Fixed shell and front ring, bright as metal, of a hosed-down selector switch; 200,000 a year. Datum: panel face, forward positive.

- Panel: 22.3 mm hole, neighbours 30 mm apart. Gasket 2 mm thick, out to 27.8 mm fitted, wants 20% squeeze.
- Collar: pulls 300 N on upper and lower lugs, 1.2 mm thick, within 22 mm, ending at z -17. Neck from z -8: 20 mm round, 19 across flats, top rib 12.6 wide.
- Rotor: 14 mm sleeve, 11 mm rear spigot, thrust face z -15.6. Followers at twelve and six, 2.3 mm wide at the root, reach radius 8.7; stop them at 45 degrees against 2 N m. The lower ends at z -14.3; bar reversed fitting.
- Pushers at three and nine: 5.8 mm wide to radius 8.45, feet 3.6 wide to 9.5.
- Index ring: 17.7 mm, tabs 4.2 wide to radius 9.8, sliding from z -6 forward.
- Cap: flange 25.7 mm, z 3.3 to 4.5, under a 1.2 mm snap ring. A lip seal runs ahead in the same bore.

The collar's steady 300 N and a neck wall of about 1 mm call for metal, and the bright front must have no joint for water. One zinc die casting, chromed, does both. Two slides form the neck and lugs.

The bezel is 29 mm across. Its rear rim meets the panel with the gasket's shoulder 1.6 mm ahead of it, so a 2 mm gasket is squeezed by 0.4 mm, or 20%.

The front is turned in one chucking: a 25.8 mm bore for cap and seal, and a 26.8 x 1.3 mm groove for the snap ring. A small lead-in saves the lip.

Inside, two lands rise to z -10.6. Their flanks meet the followers face to face at 45 degrees, and grooves through them guide the pushers. The foot grooves run on forward for the index ring's tabs.

The floor's lower half is raised to z -14.5. Only the short follower clears it; a reversed rotor stands 1.1 mm high. The cast bore, lands and grooves have 1 degree of draft.

The part in build123d (millimetres):

```python
"""Body."""

from math import atan, cos, radians, tan
from build123d import *

THROW = 45  # degrees to each side
LIFT = 3.4
PLAY = 0.15
GAP = 0.2
DRAFT = 1
SLOPE = tan(radians(DRAFT))
BEZEL_R, BEZEL_FRONT_R, BEZEL_H, BEZEL_EDGE = 14.5, 14.25, 10, 0.2
GLAND_R, CUP_Z = 12.9, 3.2  # one bore locates the cap and takes the seal
LEAD_W, LEAD_H = 0.15, 0.4  # lead-in for the seal
MOUTH_R, SHOULDER_Z = 13.9, 1.6  # gasket recess
NOTCH_W, NOTCH_H = 2.2, 1
CLIP_R = 13.4
CLIP_T = 1.2
CLIP_Z = 4.5
CLIP_GROOVE_W = 1.3
CLIP_GROOVE_Z = CLIP_Z + CLIP_T - CLIP_GROOVE_W
GLAND_BORE = [(GLAND_R, BEZEL_H - LEAD_H), (GLAND_R, CLIP_Z + CLIP_T), (CLIP_R, CLIP_Z + CLIP_T),
              (CLIP_R, CLIP_GROOVE_Z), (GLAND_R, CLIP_GROOVE_Z), (GLAND_R, CUP_Z), (0, CUP_Z)]
SHANK_R, SHANK_END_R, NECK_Z, REAR_Z = 11, 10.9, -8, -17
NECK_R, NECK_W = 10, 19
PAD_R, PAD_Y = 10.3, 5
RIB_R, RIB_W, RIB_Y = 10.5, 12.6, 10
LUG_R, LUG_H, LUG_RAKE = 10.85, 1.2, 0.3
LUG_W, LUG_Y, LOW_LUG_Y = 14.2, 10.5, -2.8
BORE_R, FLOOR_Z, THRUST_R, THRUST_Z = 8.9, -15.8, 6.6, -15.6  # bore, and the collar on its floor
LAND_Z, GUIDE_R, GUIDE_W, GROOVE_R, GROOVE_W = -10.6, 8.6, 6, 9.8, 4  # pusher guides
STEP_Z = -14.5  # raised floor under the rotor's short follower
ROTOR_R = 7
SPIGOT_R = 5.5
NOSE_R = 1.3
VEE_Z = -6.1
UP = (Align.CENTER, Align.MIN)
DOWN = (Align.CENTER, Align.MAX)


def stand_off(radius, rise, at):
    """Axial distance from the centre of a round follower to a ramp that rises so far over the throw."""
    return radius / cos(atan(rise / (radians(THROW) * at)))


def corners(sketch, *points):
    return [sketch.vertices().sort_by_distance(point)[0] for point in points]


def strip(radius, width):
    """A bar across the axis from nine to three o'clock, its ends on a circle."""
    with BuildSketch() as bar:
        Circle(radius)
        Rectangle(3 * radius, width, mode=Mode.INTERSECT)
    return bar.sketch


def rim_notches():
    # In the bezel's rear rim
    with BuildPart() as notches:
        with BuildSketch():
            with PolarLocations(BEZEL_R, 2):
                Rectangle(BEZEL_R - SHANK_R, NOTCH_W)
        extrude(amount=NOTCH_H, taper=5 * DRAFT)
    return notches.part


NOSE_Z = VEE_Z - stand_off(NOSE_R, LIFT, ROTOR_R + PLAY)


def follower_half_width(z):
    """The followers taper with the lands' draft, so that the stops meet face to face."""
    return NOSE_R - SLOPE * (NOSE_Z - z)


bore = GLAND_BORE

lug_z, recess = REAR_Z + LUG_H, (MOUTH_R - 3 * SLOPE * SHOULDER_Z, SHOULDER_Z)
with BuildPart() as body:
    # Latch lugs for the collar, with raked front faces
    with BuildSketch(Plane.XY.offset(REAR_Z)):
        Rectangle(LUG_W, LUG_Y, align=UP)
        with Locations((0, LOW_LUG_Y)):
            Rectangle(2 * SHANK_R, SHANK_R, align=DOWN)
    extrude(amount=LUG_H + LUG_RAKE)
    with BuildSketch(Plane.XZ):
        Polygon((0, REAR_Z), (LUG_R, REAR_Z), (LUG_R, lug_z), (BORE_R, lug_z + LUG_RAKE), (0, lug_z), align=None)
    revolve(axis=Axis.Z, mode=Mode.INTERSECT)
    # Neck, with a stepped rib on top
    with BuildSketch(Plane.XY.offset(REAR_Z)):
        Circle(NECK_R)
        Rectangle(NECK_W, 2 * SHANK_R, mode=Mode.INTERSECT)
        for radius, width in ((PAD_R, NECK_W), (RIB_R, RIB_W)):
            with BuildSketch():
                Circle(radius)
                with Locations((0, PAD_Y)):
                    Rectangle(width, RIB_Y - PAD_Y, align=UP, mode=Mode.INTERSECT)
    extrude(amount=NECK_Z - REAR_Z)
    # Shank, panel shoulder and bezel
    with BuildSketch(Plane.XZ) as section:
        Polygon((0, NECK_Z), (BORE_R, NECK_Z - LUG_RAKE), (SHANK_END_R, NECK_Z), (SHANK_R, SHOULDER_Z), recess,
                (MOUTH_R, 0), (BEZEL_R, 0), (BEZEL_FRONT_R, BEZEL_H), (GLAND_R + LEAD_W, BEZEL_H), *bore, align=None)
        fillet(corners(section, (BEZEL_FRONT_R, BEZEL_H), (GLAND_R, CUP_Z), (SHANK_R, SHOULDER_Z), recess), BEZEL_EDGE)
    revolve(axis=Axis.Z)
    add(rim_notches(), mode=Mode.SUBTRACT)
    with BuildSketch(Plane.XY.offset(FLOOR_Z)):
        Circle(BORE_R)
    extrude(amount=CLIP_Z - FLOOR_Z, taper=-DRAFT, mode=Mode.SUBTRACT)
    # Two lands guide the pushers; their flanks stop the rotor's followers
    with BuildSketch(Plane.XY.offset(FLOOR_Z)):
        apex = follower_half_width(FLOOR_Z) / cos(radians(THROW))
        flank = (SHANK_R - apex) / tan(radians(THROW))
        with PolarLocations(0, 2):
            Polygon((apex, 0), (SHANK_R, -flank), (SHANK_R, flank), align=None)
        Circle(NECK_W / 2 - PLAY, mode=Mode.INTERSECT)
        Circle(ROTOR_R + GAP, mode=Mode.SUBTRACT)
    extrude(amount=LAND_Z - FLOOR_Z, taper=DRAFT)
    # A step at six o'clock holds a reversed rotor too high for the retaining ring to go in
    with BuildSketch(Plane.XZ):
        Polygon((ROTOR_R + 2 * GAP, FLOOR_Z), (BORE_R + GAP, FLOOR_Z), (BORE_R + GAP, STEP_Z),
                (ROTOR_R + 3 * GAP, STEP_Z), align=None)
    revolve(axis=-Axis.Z, revolution_arc=180)
    # Thrust collar and rear bearing
    with BuildSketch(Plane.XY.offset(FLOOR_Z)):
        Circle(THRUST_R)
    extrude(amount=THRUST_Z - FLOOR_Z)
    with BuildSketch(Plane.XY.offset(REAR_Z)):
        Circle(SPIGOT_R + PLAY)
    extrude(amount=THRUST_Z - REAR_Z, taper=-DRAFT, mode=Mode.SUBTRACT)
    # Guides for the pushers, and grooves for their feet and the index ring's tabs
    for inner, outer, width, top in ((ROTOR_R, GUIDE_R, GUIDE_W, LAND_Z), (GUIDE_R - GAP, GROOVE_R, GROOVE_W, CLIP_Z)):
        flare = SLOPE * (top - REAR_Z)
        with BuildSketch(-Plane.XY.offset(top)):
            add(strip(outer + flare, width + 2 * flare))
            Circle(inner - flare, mode=Mode.SUBTRACT)
        extrude(amount=top - REAR_Z + PLAY, taper=DRAFT, mode=Mode.SUBTRACT)

result = body.part
```
